- Takes the full torque of a hydraulic motor, 191 N m at 266 rpm, round a right angle to an equal gear.
- Datum: the point where the two axes cross.
- Mating gear: 16 straight teeth, module 4.5, pressure angle 20 degrees, face 17 mm.
- Motor shaft: 25 mm, its tip 25 mm from the datum, with one 8 mm key from 29 to 61 mm.
- A ball bearing, 40 x 80 x 18, sits from 50.5 to 68.5 mm and must take the gear's thrust.
- It is fitted through a 76 mm bore.
- Runs in an oil bath.
- 200 a year, one in each machine.

At the middle of the teeth, 30 mm from the axis, the torque makes 191 / 0.030 = 6.4 kN. Small teeth under that force need a hard skin and a tough core, so the pinion is 16MnCr5: turned, teeth milled, case-hardened, and ground on the bearing seat.

Gear and bearing seat are one piece. Behind the teeth a 50 mm shoulder runs to 50.5 mm from the datum, and the bearing's inner ring stops against it. The tooth thrust, about 1.6 kN, goes straight into that bearing and not into the motor's shaft.

The rim is cut down to 75 mm so that it passes the 76 mm bore. The bore is 25 mm with one keyway, as the motor shaft has one key; its flank bears about 210 MPa. Over the keyway's corners 3.7 mm of steel remains under the bearing. The thinnest place is at the inner end of the teeth, where 3.2 mm remains between the keyway and the bottoms of two tooth gaps; the key starts 5 mm behind it.

CAD program (FreeCAD, mm):

```python
"""Mitre pinion."""

import math
import FreeCAD as App
import Part
from FreeCAD import Vector

EDGE = 0.5  # chamfer on turned edges
KEYS = {5: (5, 3, 2.3), 6: (6, 3.5, 2.8), 8: (7, 4, 3.3)}  # DIN 6885 width: height, depth in the shaft, depth in the hub
PRESSURE_ANGLE = 20
CROSS_AT = (115, 53)
MOTOR_FACE = 190
MOTOR_PILOT_DEPTH = 6
SHIM_T = 0.5
B6208 = (40, 80, 18, 52.6)
SEAT = 0.012  # m5 on the shaft seats of bearings
MITRE_M, MITRE_TEETH, MITRE_BACKLASH, MITRE_BORE, MITRE_RIM_D = 4.5, 16, 0.2, 25, 75
MITRE_CONE = MITRE_M * MITRE_TEETH / math.sqrt(2)
MITRE_FRONT, MITRE_BACK = 24, 42  # from the apex; the face is 17 wide
MITRE_SHOULDER_D = 50
MOTOR_KEY = (8, 32, 160)
PINION_END = MOTOR_FACE - MOTOR_PILOT_DEPTH - SHIM_T
PINION_BEARING = PINION_END - B6208[2]


def stepped(start, *steps, bore=False, ends=(EDGE, EDGE)):
    """(radius, z) points of a turned contour. A step is (diameter, z at its end), with a third size for the chamfer of its free edge at the next step."""
    way, points, z = -1 if bore else 1, [], start
    for k, (d, to, *_) in enumerate(steps):
        r, sides = d / 2, []
        for other, end in ((k - 1, ends[0]), (k + 1, ends[1])):
            if 0 <= other < len(steps):
                rise = way * (d - steps[other][0]) / 2
                sides.append(max(0, min((*steps[min(k, other)][2:], EDGE)[0], rise)))
            else:
                sides.append(end)
        points += [(r - way * sides[0], z), (r, z + sides[0]), (r, to - sides[1]), (r - way * sides[1], to)]
        z = to
    return [p for k, p in enumerate(points) if not k or math.dist(p, points[k - 1]) > 1e-6]


def section(outside, inside):
    """The half section of a turned piece, between its two contours."""
    points = [*outside, *reversed(inside)]
    corners = [Vector(p[0], 0, p[1]) for k, p in enumerate(points) if math.dist(p, points[k - 1]) > 1e-6]
    return Part.Face(Part.makePolygon(corners + corners[:1]))


def keyway_to(d, width, depth=None):
    return d / 2 + (depth or KEYS[width][2])


def keyway(d, width, depth=None):
    """The broached keyway of a hub along z, on its +x side."""
    return Part.makeBox(keyway_to(d, width, depth), width, 600, Vector(0, -width / 2, -300))


def involute(angle):
    return math.tan(angle) - angle


def mitre_point(along, rise):
    """(radius, z from the apex) of a point that far along the pitch cone, at a height that is rise at the heel."""
    share = along / MITRE_CONE
    return (share * (MITRE_CONE + rise) / math.sqrt(2), share * (MITRE_CONE - rise) / math.sqrt(2))


def mitre_flank():
    """A flank on the back cone, as (half gap, height): at the base circle, the pitch cone and above the tip."""
    angle = math.radians(PRESSURE_ANGLE)
    base, points = MITRE_CONE * math.cos(angle), []
    for r in (base + 0.2, MITRE_CONE + 0.5, MITRE_CONE + MITRE_M + 1):
        half = (math.pi * MITRE_M / 2 + MITRE_BACKLASH) / (2 * MITRE_CONE) + involute(math.acos(base / r)) - involute(angle)
        points.append((r * math.sin(half), r * math.cos(half) - MITRE_CONE))
    return points


def mitre_gap_wire(share):
    """A tooth gap at that share of the cone, with a full round root."""
    def at(across, rise):
        radius, z = mitre_point(MITRE_CONE * share, rise)
        return Vector(radius, share * across, z)

    low, middle, top = mitre_flank()
    right = [at(across, rise) for across, rise in (low, middle, top)]
    left = [at(-across, rise) for across, rise in (top, middle, low)]
    root = at(0, low[1] - 0.9 * low[0])
    return Part.Wire([
        Part.Arc(*right).toShape(),
        Part.LineSegment(right[2], left[0]).toShape(),
        Part.Arc(*left).toShape(),
        Part.Arc(left[2], root, right[0]).toShape(),
    ])


MITRE_TOE = MITRE_FRONT * math.sqrt(2) / (MITRE_CONE + 1.2 * MITRE_M)  # the share of the cone at which the gaps' roots run out
MITRE_TIP = mitre_point(MITRE_CONE, MITRE_M)
MITRE_RIM = [(MITRE_FRONT * MITRE_TIP[0] / MITRE_TIP[1], MITRE_FRONT), (MITRE_RIM_D / 2, MITRE_RIM_D / 2 * MITRE_TIP[1] / MITRE_TIP[0]),
             (MITRE_RIM_D / 2, sum(MITRE_TIP) - MITRE_RIM_D / 2), (sum(MITRE_TIP) - MITRE_BACK, MITRE_BACK)]
MITRE_PINION = ([*MITRE_RIM, *stepped(MITRE_BACK, (MITRE_SHOULDER_D, PINION_BEARING - CROSS_AT[0]), (B6208[0] + SEAT, PINION_END - CROSS_AT[0]), ends=(0, EDGE))],
                stepped(MITRE_FRONT, (MITRE_BORE, PINION_END - CROSS_AT[0]), bore=True))


def mitre(contours):
    origin, axis = Vector(0, 0, 0), Vector(0, 0, 1)
    gap = Part.makeLoft([mitre_gap_wire(share) for share in (MITRE_TOE - 0.01, 1.06)], True, True)
    gear = section(*contours).revolve(origin, axis, 360)
    gear = gear.cut([gap.rotated(origin, axis, k * 360 / MITRE_TEETH) for k in range(MITRE_TEETH)])
    # a tooth, not a gap, stands on +x
    return gear.rotated(origin, axis, 180 / MITRE_TEETH)


pinion = mitre(MITRE_PINION).cut(keyway(MITRE_BORE, MOTOR_KEY[0]))

result = pinion
Part.show(result)
```
